Belt pulley for a mower's blade clutch. It turns on its own bearing and is driven from below through six spring straps. Heights are from the face that the straps lie on.

- Belt: B section to RMA IP-20, sometimes A; outside diameter 152.4 mm, belt centre at 16.7 mm.
- Bearing: 62 mm outside, 16 mm wide, its lower face at 8.5 mm, its outer ring free inside a 56 mm circle. A DIN 472 62 × 2 circlip holds it from above.
- A 36 mm hub passes through the middle, at a different speed.
- Straps: 6 mm rivets at radius 26, 60° apart, on a 2 mm land. Their tails, 8.5 mm across, must lie under the bearing.
- Rivet heads and brake plates below reach up to 1.3 mm from radius 64 outward.
- Belt pull 2,800 N, torque 142 N m, 3,600 rpm.
- Below 2 kg. Wet and dusty. 20,000 a year.

Bearing seat and belt groove must run true to each other, so I turn both in one chucking, from a forged S235 blank. Most of the underside stays as forged.

The groove is 16.18 mm wide at 34° and 17 mm deep. Its centre is only 0.2 mm above the bearing's middle, so 2,800 N tilts the pulley with less than 0.6 N m. An 8 mm web joins rim and boss. With the dish above and below it the pulley weighs about 1.4 kg; solid, it would weigh 2.4. The rim starts at 4.7 mm and clears the brake plates by 3.4 mm.

The boss is 71 mm across, which leaves 3 mm of wall outside the circlip's groove. Its seat is 61.99 mm, for a light press. The floor has a 37 mm bore, 0.5 mm clear of the hub, and six counterbores that leave 2 mm lands and sink the rivet tails below the bearing. Zinc plating is the last step.

CAD program (OpenSCAD, mm):

```openscad
// Pulley.

$fn = 96;
FINE = 360; // facets of the large turned faces
eps = 0.01;

HOUSING_FIT = 0.01;
SEAT_D = 62; // 6206
PULLEY_BEARING_W = 16;
SHOULDER_D = 56;
SNAP_GROOVE_D = 65;
SNAP_GROOVE_W = 2.15;
SPRINGS = 6;
INNER_RIVET_R = 26;
SPRING_HOLE = 6.2;
COUNTERBORE_D = 9.5;
RIVET_LAND = 2;
PULLEY_D = 152.4;
GROOVE_W = 16.18;
GROOVE_DEPTH = 17;
GROOVE_ANGLE = 34;
GROOVE_EDGE = 0.3;
RIM_HALF = 12;
RIM_LAND = 2.7;
RIM_EDGE = 1.8;
WEB_R = 49;
WEB_T = 8;
BOSS_D = 71;
BOSS_EDGE = 1;
PULLEY_H = 31.2;
GROOVE_Z = 16.7;
FLOOR_BORE = 37;
FLOOR_H = 8.5;
FLOOR_RELIEF = 1;
UNDER_EDGE = 0.5; // the small edge leaves the lower rim a band for the chuck
SPRING_PITCH = 360 / SPRINGS; // degrees between neighbouring strap rivets
FLANK = tan(GROOVE_ANGLE / 2);

function xy(corner) = [corner[0], corner[1]];
function unit(v) = v / norm(v);

// Points of the arc that rounds corner p between its neighbours a and b.
function arc(a, p, b, radius) =
    let (
        u = unit(a - p),
        v = unit(b - p),
        half = acos(u * v) / 2,
        centre = p + unit(u + v) * radius / sin(half),
        from = p + u * radius / tan(half) - centre,
        start = atan2(from[1], from[0]),
        sweep = -sign(cross(u, v)) * (180 - 2 * half),
        steps = ceil($fn * abs(sweep) / 360)
    )
    [for (i = [0 : steps]) centre + radius * [cos(start + sweep * i / steps), sin(start + sweep * i / steps)]];

// A face through corners [x, y], rounded where they are [x, y, radius].
module outline(corners) {
    n = len(corners);
    polygon([
        for (i = [0 : n - 1])
            let (p = corners[i])
            each len(p) == 3
                ? arc(xy(corners[(i + n - 1) % n]), xy(p), xy(corners[(i + 1) % n]), p[2])
                : [p]
    ]);
}

module pulley_rivets() {
    for (k = [0 : SPRINGS - 1])
        rotate(k * SPRING_PITCH)
            translate([INNER_RIVET_R, 0, 0])
                children();
}

// The pulley's half section in four runs: underside, belt groove, dished top with the boss, and bore.
module pulley_faces() {
    rim_r = PULLEY_D / 2;
    boss_r = BOSS_D / 2;
    seat_r = (SEAT_D - HOUSING_FIT) / 2;
    root_r = PULLEY_D / 2 - GROOVE_DEPTH;
    low = GROOVE_Z - RIM_HALF;
    high = GROOVE_Z + RIM_HALF;
    root = GROOVE_W / 2 - GROOVE_DEPTH * FLANK;

    under = [
        [FLOOR_BORE / 2, 0],
        [boss_r, 0, 1],
        [boss_r + 1.5, GROOVE_Z - WEB_T / 2, 4],
        [WEB_R, GROOVE_Z - WEB_T / 2, 6], // as forged
        [rim_r - RIM_LAND, low],
        [rim_r, low, UNDER_EDGE]
    ];
    flank = [
        [rim_r, GROOVE_W / 2 + GROOVE_EDGE],
        [rim_r - GROOVE_EDGE, GROOVE_W / 2 - GROOVE_EDGE * FLANK],
        [root_r, root]
    ];
    groove = [
        for (p = flank) [p[0], GROOVE_Z - p[1]],
        for (i = [2 : -1 : 0]) [flank[i][0], GROOVE_Z + flank[i][1]]
    ];
    top = [
        [rim_r, high, RIM_EDGE],
        [rim_r - RIM_LAND, high],
        [WEB_R, GROOVE_Z + WEB_T / 2],
        [boss_r, GROOVE_Z + WEB_T / 2, 0.8],
        [boss_r, PULLEY_H, BOSS_EDGE]
    ];
    bore = [
        [seat_r + 0.4, PULLEY_H],
        [seat_r, PULLEY_H - 0.8],
        [seat_r, FLOOR_H, 0.5],
        [SHOULDER_D / 2, FLOOR_H],
        [SHOULDER_D / 2, FLOOR_H - FLOOR_RELIEF, 0.5],
        [FLOOR_BORE / 2, FLOOR_H - FLOOR_RELIEF]
    ];
    outline(concat(under, groove, top, bore));
}

module snap_groove() {
    translate([0, 0, FLOOR_H + PULLEY_BEARING_W])
        cylinder(d = SNAP_GROOVE_D, h = SNAP_GROOVE_W, $fn = FINE);
}

module rivet_holes() {
    pulley_rivets()
        translate([0, 0, -eps])
            cylinder(d = SPRING_HOLE, h = FLOOR_H + eps);
}

// under the bearing
module counterbores() {
    pulley_rivets()
        translate([0, 0, RIVET_LAND])
            cylinder(d = COUNTERBORE_D, h = PULLEY_H);
}

module pulley() {
    difference() {
        rotate_extrude($fn = FINE)
            pulley_faces($fn = 96);
        snap_groove();
        rivet_holes();
        counterbores();
    }
}

pulley();
```
